- The core of a toy truck's wheel, between a rubber tyre and a fixed wooden pin.
- Datum: middle of the wheel; z outward along the pin.
- Pin: waxed beech, 9.9 mm. The shoulder of its 13 mm head is at z 6.3; the domed head is 6 mm high and should not stand out noticeably. The axle's end face is at z −21.
- Wanted: about 0.6 mm of end play, and free running without upkeep.
- Tyre: solid rubber, 60 mm across, 24 mm wide. Unstretched, its bore is 33 mm over the middle 19 mm and 36 mm in the outer 2.5 mm on each side. It is pushed on from the inner side.
- Loads: 250 N on the tread in a fall; a 90 N outward pull.
- Both faces closed, with no openings for fingers.
- 20,000 a year.

Twenty thousand a year pays for an injection mould. I choose polypropylene because it runs on waxed wood, and glue that strays from the pin does not stick to it.

A solid core would be too thick to mould well, so this is a spool: a hub, two 37 mm flanges and a central web 34 mm across, all with walls near 2 mm. Two slides form the hollows, which the tyre covers. The flanges stretch the tyre's rebates by 1 mm and hold its middle sideways. The inner flange has a 1.5 mm rounded edge to lead the tyre on.

The hub runs from z 6 to −20.7, which gives 0.6 mm of end play. A recess 6 mm deep takes the pin's head.

The bore is 10.3 mm over a 4 mm land under the tread. From there 0.5° of draft opens it to 10.6 mm at the inner end, so the wheel can rock by about 1.3°. I accept that for a core that pulls out cleanly.

The part in CadQuery (millimetres):

```python
"""Rim. A spool, closed on both faces: two flanges and a web on the hub. z points outward from the middle of the wheel."""

from math import radians, tan
import cadquery as cq

AXLE_L = 64
TYRE_W = 24
TRACK = 106
RIM_D, LIP_W, LIP_H = 37, 2.5, 1
WELL_D, WELL_DEPTH, WELL_TAPER = 21.5, 6, 0.5
RIM_R = 0.5
RIM_WALL, ROOT_R, DRAFT = 2, 1, 1.5
BAND_D, BAND_W = 34, 19  # the tyre's middle lies between the rim's flanges
RIM_LEAD = 1.5  # the tyre is pressed on over the inner flange
HUB_BORE, END_PLAY = 10.3, 0.6  # runs on the waxed pin
HUB_LAND, HUB_DRAFT = 4, 0.5  # straight length of the bore, under the middle of the tread
HUB_END = (TRACK - AXLE_L - END_PLAY) / 2  # from the middle of the wheel


def fillet_corners(sketch, radius, *points):
    for x, z in points:
        sketch.reset().vertices(cq.selectors.NearestToPointSelector((x, z, 0))).fillet(radius)


r, face, slope = RIM_D / 2, TYRE_W / 2, tan(radians(DRAFT))
dish, floor, band = face - LIP_H, face - WELL_DEPTH, BAND_W / 2
lip, well, hub = r - LIP_W, WELL_D / 2, HUB_BORE / 2 + RIM_WALL
web, tip = RIM_WALL / 2, RIM_WALL / 2 - (BAND_D / 2 - hub) * slope
outer = [(r, face), (lip, face), (lip - WELL_TAPER, dish), (well, dish), (well - WELL_TAPER, floor)]
bore = [(HUB_BORE / 2 + (abs(z) - HUB_LAND / 2) * tan(radians(HUB_DRAFT)), z)
        for z in (floor, HUB_LAND / 2, -HUB_LAND / 2, -HUB_END)]
inner = [(hub + (HUB_END - dish) * slope, -dish), (lip - WELL_TAPER, -dish), (lip, -face)]
# Under the tyre
roots = [(hub, RIM_WALL - dish), (hub, -web)]
edge = [(BAND_D / 2, -tip), (BAND_D / 2, tip)]
back = [(hub, web), (hub, floor - RIM_WALL - (well - hub) * slope),
        (well - WELL_TAPER + RIM_WALL, floor - RIM_WALL), (well + RIM_WALL, dish - RIM_WALL)]
profile = [*outer, *bore, (hub, -HUB_END), *inner, (r, -face), (r, -band), *roots, *edge, *back, (r, band)]

half = cq.Sketch().face(cq.Wire.makePolygon([cq.Vector(x, z, 0) for x, z in profile], close=True))
fillet_corners(half, RIM_R, *outer[:-1], *inner[1:], *edge)
fillet_corners(half, ROOT_R, outer[-1], inner[0], *roots, *back)
fillet_corners(half, RIM_LEAD, (r, -face))

result = cq.Workplane("XZ").placeSketch(half.reset()).revolve(360, (0, 0, 0), (0, 1, 0))
```
